Four places beside the upright side plates of an underwater vehicle must each give at least 0.7 kg of lift in sea water at 300 m, 80 pieces a year. The datum is a screw axis square to the plate, on which a 13.8 mm sleeve with a head 30 mm wide and 3 mm thick holds the piece against the plate; a deck lies 41 mm above the axis, a housing 44 mm below, a saddle 36 mm to one side, and on the other side there is room for 100 mm, with 116 mm out from the plate. On that longer side, four M5 thruster screws with 15 mm washers stand on the plate 68.5 and 93.5 mm from the axis, 3.5 and 28.5 mm up, and a key must reach them.

The space is nearly a box, so the float is a block: 127 mm long, 81 mm high and 113 mm deep. It ends 0.5 mm short of the deck and of the saddle. At 82 mm it would have no play under the deck, and a block sawn slightly high would hold the deck off its seat. In two of the four places the longer end points the other way, so the same block is fitted upside down there. Top and bottom therefore each give up 0.5 mm, which leaves 40.5 mm above and below the axis; this costs 1.2% of the lift.

The sleeve's axis isn't central in that space, so the 14 mm hole lies 28 mm off the block's middle. The longer end would cover the thruster screws. A notch 34 mm long and 40 mm deep, cut over the full height, clears the nearer washers by 3.5 mm and gives a short key room to turn.

About 1.03 litres remain. Rigid closed-cell foam of 250 kg/m³, rated for the depth, lifts 1.03 × 0.775 = 0.80 kg.

The block is sawn, notched and drilled. Every face is flat, so it needs no mould.

The model, in CadQuery:

```python
"""End float. The plate's face is z = 0, the block lies below it, and y runs up the plate. x = 0 is the block's middle, so the screw axis lies at x = -28."""

import cadquery as cq

FLOAT_L, FLOAT_H, FLOAT_W, FLOAT_OFFSET = 127, 81, 113, 28  # 0.5 of play under the deck, either way up; the hole lies off centre, clear of the thrusters
FLOAT_NOTCH = (34, 40)  # room for a key at the screws of a vertical thruster
SLEEVE_HOLE = 14


def bore(body, places, diameter, depth):
    return body.cut(cq.Workplane("XY").pushPoints(places).circle(diameter / 2).extrude(-depth))


notched = True

part = cq.Workplane("XY").rect(FLOAT_L, FLOAT_H).extrude(-FLOAT_W)
if notched:
    part = part.cut(
        cq.Workplane("XY")
        .center((FLOAT_L - FLOAT_NOTCH[0]) / 2, 0)
        .rect(FLOAT_NOTCH[0], FLOAT_H)
        .extrude(-FLOAT_NOTCH[1])
    )
part = bore(part, [(-FLOAT_OFFSET, 0)], SLEEVE_HOLE, FLOAT_W)

result = part
```
